Each gripping jaw of a crate gripper swings on a 12 mm pin, made to 11.95 mm for play, and two identical levers join it to its air cylinder. Design the lever.

The origin is the pin's centre, x points away from the crate wall that the jaw holds, z up. The jaw is a 4 mm steel plate whose near face is at x = 4; it starts 14 mm below the pin and goes on down. The lever must be fixed to it for good. The cylinder moves an 8 mm cross pin in a straight line at z = 53, from x = 12.5, where the jaw is shut and stands as given here, to x = -12.5, where it is open. The levers stand 20 mm to either side of the jaw's middle, with 8 to 10 mm of room each for thickness.

The cylinder pushes with 483 N, shared by the pair. Half a 60 kg crate hangs on each jaw. 80 a year.

The cross pin moves straight while the lever turns, so their distance from the pivot changes: 54.5 mm at both ends of the stroke, 53 mm in the middle. A round hole would jam. The lever has a slot along its length instead, 8.3 mm wide, that lets the pin's centre run from 51.5 to 55.5 mm.

All of it is one flat outline in 8 mm S235, laser-cut and then drilled in a jig. It has a 26 mm hub round the pivot hole and an arm 24 mm wide that leans toward the pin's end position. A foot reaches down to z = -28 with its edge at x = 4. That edge lies along the jaw plate for 14 mm and is welded there, for which mild steel is right.

At the hub, 242 N x 40 mm over 8 x 24² / 6 gives 13 MPa. The foot is only 15 mm wide; there the whole moment about the pivot, 242 N x 53 mm, over 8 x 15² / 6 would give 43 MPa, still far below the 235 MPa at which S235 yields. The 8 mm serves the weld and the bearing on the pins more than strength.

The part in build123d (millimetres):

```python
"""Jaw lever. The origin and X are the brief's; Y here is the brief's z, and Z runs through the thickness."""

import math
from build123d import *

PIVOT_D = 12
JAW_X = 4
LEVER_T = 8
LEVER_HUB = 13
LEVER_PIN = (12.5, 53)
LEVER_FOOT = -28
LEVER_LEAN, LEVER_REACH = math.degrees(math.atan2(*LEVER_PIN)), math.hypot(*LEVER_PIN)

with BuildPart() as lever:
    with BuildSketch():
        Circle(LEVER_HUB)
        with Locations(Rot(0, 0, 90 - LEVER_LEAN) * Pos(LEVER_REACH / 2, 0)):
            SlotCenterToCenter(LEVER_REACH, 24)
        with Locations((JAW_X, 0)):
            Rectangle(JAW_X + LEVER_HUB - 2, -LEVER_FOOT, align=Align.MAX)
        Circle(PIVOT_D / 2, mode=Mode.SUBTRACT)
        with Locations(Rot(0, 0, 90 - LEVER_LEAN) * Pos(LEVER_REACH - 1, 0)):
            SlotCenterToCenter(4, 8.3, mode=Mode.SUBTRACT)
    extrude(amount=LEVER_T)

result = lever.part
```
